Two domed M6 nuts at the left of a robot's deck carry its turning head, and this flat pad lies between them and the wood. Each nut is 10 mm across flats and 9 mm high, and its top must stand 9.5 mm above the deck. With the rear nut's screw as datum, x to the right and y to the back, the front nut's screw is at (−13.5, −35). The deck ends at x = −29 and y = 9. A motor fills the space to the right of x = −1.5 for y below −18, and a slot with a moving pin lies to the right of x = 8. When someone leans on the head, a nut can press with about 70 N. Dry indoor use; 50 a year, with no money for tooling.

The height sets the thickness: 9.5 mm less a 9 mm nut leaves 0.5 mm. Layers of self-adhesive paper tape, handled as one card, make that up cheaply, and the laser cuts the outline without a die.

One piece under both nuts gives them the same height and needs placing only once. A strip 19 mm wide, from x = −24 to −5, runs past the front nut and stays 3.5 mm clear of the motor. The rear nut stands further to the right, so a toe 14 mm square reaches out under it. That is wider than the nut's corners, and its edge at x = 7 stays clear of the slot.

The two holes are 6.4 mm, an easy fit on M6 screws, which also line the pad up while it is stuck down. A nut bears on about 40 mm² round its hole, so 70 N presses the card with about 1.8 N/mm².

The part in build123d (millimetres):

```python
"""Left pad."""

from build123d import *

PAD_T = 0.5
M6_HOLE = 6.4
LEFT_STOP = (-34.5, -9)
REAR_STOP_X, REAR_STOP_Y = 21, 26  # far back, and under the head at every angle
REAR_LEFT_STOP = (-REAR_STOP_X, REAR_STOP_Y)
LONG_PAD_W = 19
LEFT_PAD_FRONT = (-35.5, -18.5)
PAD_TOE = 14  # under a rear nut
UPRIGHT = (Align.CENTER, Align.MIN)


def side_pad(front_edge, rear_stop, *other_stops):
    """A tape pad along one side of the deck, with a toe under the rear stop, whose hole is at the origin."""
    start, *holes = [Vector(spot) - Vector(rear_stop) for spot in (front_edge, rear_stop, *other_stops)]
    with BuildPart() as tape:
        with BuildSketch():
            with Locations(start):
                Rectangle(LONG_PAD_W, PAD_TOE / 2 - start.Y, align=UPRIGHT)
            Rectangle(PAD_TOE, PAD_TOE)
            with Locations(*holes):
                Circle(M6_HOLE / 2, mode=Mode.SUBTRACT)
        extrude(amount=PAD_T)
    return tape.part


result = side_pad(LEFT_PAD_FRONT, REAR_LEFT_STOP, LEFT_STOP)
```
